The lid of a drum case needs padding that presses on nothing when shut but catches the drum in a knock. A ridge down the middle of the lid's inside splits the area in two; this part covers one side.

Measured from the lid's axis:
- The lid's inside is a D: a round that runs out in two straight flanks, leaning in at 30°, to a flat side. Its face, apart from hollows 8 mm deep and one boss, is flat out to a radius of 212 mm, with the flat side 4 mm nearer.
- The boss, behind a badge, is an oval 91 mm long and 47 mm wide, with its length across the lid. It stands 2 mm high, centred 144 mm to one side.
- The ridge stands 6 mm high and has its own 4 mm foam cover, which this part must meet edge to edge and flush. The cover is 60 mm wide, but 92 mm wide between 113 and 177 mm toward the crown, narrowing back to 60 mm at 90 and 200 mm.
- The tub's mouth, 214 mm in radius inside, closes round the padding.
- Drum: up to 7.5 kg, and 134 mm deep over its hoops. It lies on floor padding whose top is 144.6 mm from the lid's face.
- 10,000 pieces a year, two in each lid.

Flush with a 4 mm cover on a 6 mm ridge means 10 mm thick, so this is 10 mm polyurethane foam. It is cut on a steel-rule die, since it is flat with square edges.

The outer edge follows the lid's D at a radius of 211 mm. That keeps the foam on the flat of the lid, clear of the rounded corner, and leaves 3 mm to the tub's mouth as the lid goes on. The inner edge follows the ridge's cover, including the step where it widens.

An oval hole of 95 x 51 mm, centred 144 mm out and level with the axis, clears the boss by 2 mm all round. The deepest drum leaves 144.6 - 134 - 10 = 0.6 mm, but foam laid over the boss would stand 2 mm proud, and so could press on the drum by 1.4 mm. Both pieces have the hole, though only one meets the boss, and the hoops still land on the foam beside it.

The ridge is symmetrical, so the left piece is the right one turned over, and one die cuts both. The two can be bonded to the cover along their edges first and glued in as one flat pad.

CAD program (OpenSCAD, mm):

```openscad
// Lid pad.

$fn = 360;

LID_R = 223;
LID_FLAT = 219;
FLANK = 30;
CORNER_R = 20;
CHANNEL_W = 41;
CHANNEL_D = 6;
CHANNEL_R = 8;
// finger room round the buckle
POCKET_W = 78;
POCKET_FROM = 90;
POCKET_TO = 200;
POCKET_RAMP = 20;
FOAM = 10;
STRIP_W = 60;
LID_PAD_INSET = 12;
// behind the badge, with the gap round it
BOSS_X = 144;
BOSS_L = 91;
BOSS_W = 47;
BOSS_GAP = 2;

// Where a flank that is tangent to radius r meets the flat side.
function corner_x(r, flat) = (r - flat * sin(FLANK)) / cos(FLANK);

// The D: a circle that runs out in two flanks to the flat side; the half beside the ridge's cover.
module half_outline(inset) {
    r = LID_R - inset;
    flat = LID_FLAT - inset;
    x = STRIP_W / 2;
    corner_r = max(CORNER_R - inset, FOAM / 2);
    linear_extrude(FOAM, center = true)
        hull() {
            intersection() {
                circle(r);
                translate([x, -flat]) square([r, flat + r]);
            }
            translate([corner_x(r - corner_r, flat - corner_r), corner_r - flat])
                circle(corner_r);
        }
}

// What the ridge's wide part, the back of a pocket for the buckle outside, takes of the lid's inside, with a margin all round.
module pocket(margin) {
    neck = CHANNEL_W / 2;
    side = POCKET_W / 2;
    slope = POCKET_RAMP / (side - neck);
    grow = margin * norm([1, slope]); // the ramps' shift along Y
    rise = slope * (side + margin - neck);
    low = POCKET_FROM - grow;
    high = POCKET_TO + grow;
    r = CHANNEL_R + margin;
    bend = r * tan(atan(1 / slope) / 2); // from a corner to the end of its rounding
    x = side + margin - r;
    y_low = low + rise + bend;
    y_high = high - rise - bend;
    linear_extrude(2 * FOAM, center = true)
        hull() {
            polygon([[neck, low], [x, y_low], [x, y_high], [neck, high]]);
            for (y = [y_low, y_high])
                translate([x, y]) circle(r);
        }
}

// The oval hole that keeps the foam off the boss.
module boss_hole() {
    linear_extrude(2 * FOAM, center = true)
        translate([BOSS_X, 0])
            scale([BOSS_L / 2 + BOSS_GAP, BOSS_W / 2 + BOSS_GAP])
                circle(1);
}

module pad() {
    difference() {
        half_outline(LID_PAD_INSET);
        pocket(CHANNEL_D + 1);
        boss_hole();
    }
}

pad();
```
